- Hook on the back of a busway plug. The fitter hangs the plug on the duct's rail by two of these, then swings it home.
- Yearly need: 8,000, two per plug, at x 68 and 222 mm along the case.
- Across the case, y counts from its middle; z from its outer back face, with the duct towards -z.
- The rail's lip is 9 mm wide and 20 mm deep, from z -6 to -26. Its outer face lies between y 95 and 98, as the plug has 3 mm of side play.
- The plug goes on tilted, so the lip needs some freedom in depth and an easy way in.
- The back wall is 1.5 mm steel.
- Worst case, one hanger takes a 200 N tug and the whole 8.4 kg: 200 + 82 = 282 N away from the case.
- Dry indoor use.

At 8,000 a year a small progressive die pays, and a hook bent from strip of constant width suits it. The strip is S355 steel, 28 x 3 mm, zinc plated.

- **Mouth:** 23 mm between foot and hook for a 20 mm lip. The spare 3 mm lets the plug hang tilted before it swings in.
- **Hook:** its bearing face is at z -26, the back of the lip, and lies flat from y 95 to 87, behind most of the 9 mm lip. Beyond, the tip bends away to lead the rail in.
- **Foot:** two 4 mm rivets side by side at y 84, 14 mm apart, keep the hanger from turning.

The weakest section runs through the rivet holes. With the load at the outer end of the flat, 11 mm away, it sees 282 x 11 / (19.6 x 3² / 6) = 106 MPa. S355 yields at 355 MPa.

All bends have a 3 mm inside radius, one thickness.

The part in FreeCAD (millimetres):

```python
"""Hanger. Here y counts from its outer side, which stands at y 101 on the case, and x from its own middle."""

import math

import FreeCAD as App
import Part
from FreeCAD import Vector

HEAVY = 3
RIVET_HOLE = 4.2
RAIL_BACK = -26
HANGER_WIDTH = 28
HANGER_HOLES = [(-7, -17), (7, -17)]
X = Vector(1, 0, 0)


def strip(points, t, width, radius):
    """A strip bent along a middle line of (y, z) points, with inside radii."""
    middle = [Vector(-width / 2, y, z) for y, z in points]
    r = radius + t / 2
    sides, starts, ends = [], [], []
    for side in (t / 2, -t / 2):
        edges = []
        u = (middle[1] - middle[0]).normalize()
        last = middle[0] + X.cross(u) * side
        starts.append(last)
        for a, b, c in zip(middle, middle[1:], middle[2:]):
            u = (b - a).normalize()
            v = (c - b).normalize()
            turn = 1 if X.dot(u.cross(v)) > 0 else -1
            length = r * math.tan(u.getAngle(v) / 2)
            center = b - u * length + X.cross(u) * (turn * r)
            bend_start = b - u * length + X.cross(u) * side
            bend_middle = center + (b - center).normalize() * (r - turn * side)
            bend_end = b + v * length + X.cross(v) * side
            edges.append(Part.LineSegment(last, bend_start).toShape())
            edges.append(Part.Arc(bend_start, bend_middle, bend_end).toShape())
            last = bend_end
        v = (middle[-1] - middle[-2]).normalize()
        end = middle[-1] + X.cross(v) * side
        edges.append(Part.LineSegment(last, end).toShape())
        ends.append(end)
        sides.append(edges)
    start_edge = Part.LineSegment(*starts).toShape()
    end_edge = Part.LineSegment(*ends).toShape()
    outline = Part.Wire(sides[0] + [end_edge] + sides[1][::-1] + [start_edge])
    return Part.Face(outline).extrude(X * width)


def holes(points, d, depth, z=0):
    return [Part.makeCylinder(d / 2, depth, Vector(x, y, z)) for x, y in points]


m = HEAVY / 2
hanger = strip([(-26, -m), (-m, -m), (-m, RAIL_BACK - m), (-15, RAIL_BACK - m), (-23, RAIL_BACK - 5)], HEAVY, HANGER_WIDTH, HEAVY)
hanger = hanger.cut(holes(HANGER_HOLES, RIVET_HOLE, HEAVY, -HEAVY))

result = hanger
Part.show(result)
```
